A motor's holding brake clamps a friction disc by springs and frees it by a magnet. The armature is the plate between magnet and disc that moves 0.2 mm, and up to 0.36 when the disc is worn. Angles are about the motor's axis.

- Magnet: pole rings 55 to 74 and 95 to 112 mm across; 5 mm of iron behind its coil.
- Six springs, 7.2 mm outside, push with 96 N each on a 64.5 circle.
- Disc: friction band 78 to 94 mm across. It puts up to 10 N m on the armature.
- Three fixed spacers, 8 mm across, on a 103.5 circle at 30°, 150° and 270°, must stop the armature from turning with little play and let it slide.
- A 54 mm splined hub turns inside it.
- Two 1.1 mm leads pass at 60°, 53 from the axis, 2.5 apart.
- Room: 114 mm across. Yearly need: 10,000.

It must carry flux from one pole ring to the other, so it is plain mild steel, 112 mm across like the magnet. At 5.8 mm it is a little thicker than the 5 mm behind the coil, so it is not the bottleneck. The 55 mm bore clears the hub by 0.5 mm all round.

A flat plate of constant thickness can be blanked in one stroke, notches included. Both faces are then ground, because a gap of only 0.2 mm depends directly on thickness and flatness. The springs bear on the plain face, without pockets.

Three notches, 8.2 mm wide and open at the rim, slide on the 8 mm spacers. The 0.2 mm of play at a radius of 51.75 mm is 0.22° of free turn. Each notch takes about 10,000 / 51.75 / 3 = 64 N. The notches end 47.35 mm from the axis, just outside the friction band. A fourth notch at 60° lets the leads through.

The part in CadQuery (millimetres):

```python
"""Armature."""

import math

import cadquery as cq

GLUE_LINE = 0.05
BRAKE_D = 112
BRAKE_PCD = 103.5
BRAKE_SCREWS, LEAD_ANGLE = 30, 60  # angle of the first of the three spacers; angle of the coil's leads
ARMATURE_T = 5.8
ARMATURE_BORE = 55
SPACER_D = 8
GUIDE_PLAY = 0.2
SOCKET = (5, 8, 7)
SOCKET_R = 53
SMALL_EDGE = 0.3


def brake_blank(bore, guides):
    """Outline of the armature, with a notch for the coil's leads, sized by the socket that they end in; `guides` adds the spacers' notches."""
    blank = cq.Workplane("XY").circle(BRAKE_D / 2).circle(bore / 2).extrude(ARMATURE_T)
    lead_notch = (
        cq.Workplane("XY")
        .box(2 * SOCKET[0], SOCKET[1] + 4 * GLUE_LINE, ARMATURE_T, centered=(False, True, False))
        .edges("|Z")
        .fillet(1)
        .translate((SOCKET_R - SOCKET[0] / 2, 0, 0))
        .rotate((0, 0, 0), (0, 0, 1), LEAD_ANGLE)
    )
    blank = blank.cut(lead_notch)
    if guides:
        # Notches whose flanks slide on the spacers
        blank = blank.cut(
            cq.Workplane("XY")
            .polarArray(BRAKE_PCD / 2 + SPACER_D / 2 - SMALL_EDGE, BRAKE_SCREWS, 360, 3)
            .slot2D(2 * SPACER_D + GUIDE_PLAY, SPACER_D + GUIDE_PLAY)
            .extrude(ARMATURE_T)
        )
    return (
        blank.edges("|Z")
        .filter(lambda e: abs(math.hypot(e.Center().x, e.Center().y) - BRAKE_D / 2) < 0.01 and abs(e.Center().y) > 1)
        .fillet(1.5)
    )


armature = brake_blank(ARMATURE_BORE, guides=True)

result = armature
```
